An 80 mm square boom ends 750 mm behind its column and needs a removable cap that keeps chips out and hands away from the slide inside. This part is one of the cap's two flat sides. A 3 mm strip, 81 mm wide, joins them and runs round their edge over the top, back and bottom. One M6 screw holds each side to the boom, on the boom's axis, 732 mm behind the column. Screw heads stand 2.8 mm proud of the boom's top and bottom at 742 mm, and the strip must clear them. The cap carries no load beyond knocks. Forty are needed a year.

The strip is easiest to bend when it follows a single curve, so the cheek is a D: a half circle of 51 mm radius with a straight part in front. It is laser cut from 3 mm S235, the same thickness as the strip it is welded to.

The cheek is 102 mm high and 94 mm long, from 722 to 816 mm behind the column. The arc's centre lies 765 mm behind the column and 3 mm below the boom's axis. Inside the strip that leaves 45 mm above the axis, 2 mm over the screw heads, and more below.

The front 28 mm overlaps the boom. A 6.6 mm hole for the M6 screw sits 10 mm from the front edge and 18 mm from the boom's end, so there is sound metal on both sides of it.

The part in CadQuery (millimetres):

```python
"""Tail cheek, lying flat. The origin is the arc's centre; x runs away from the column and y up."""

import cadquery as cq

CLEAR = {3: 3.4, 4: 4.5, 5: 5.5, 6: 6.6, 8: 9, 10: 11, 12: 13, 16: 17.5}
WALL = 3
TAIL_R, TAIL_AT, TAIL_FRONT, TAIL_M, TAIL_SCREW_Y = 51, (765, -3), 722, 6, 732
TAIL_HOLE = (TAIL_SCREW_Y - TAIL_AT[0], -TAIL_AT[1])


def tail_outline(r):
    front = TAIL_FRONT - TAIL_AT[0]
    return (
        cq.Workplane("XY")
        .moveTo(front, -r)
        .lineTo(0, -r)
        .threePointArc((r, 0), (0, r))
        .lineTo(front, r)
        .close()
    )


cheek = (
    tail_outline(TAIL_R)
    .extrude(WALL)
    .faces(">Z")
    .workplane(origin=(0, 0, WALL))
    .pushPoints([TAIL_HOLE])
    .hole(CLEAR[TAIL_M])
)

result = cheek
```
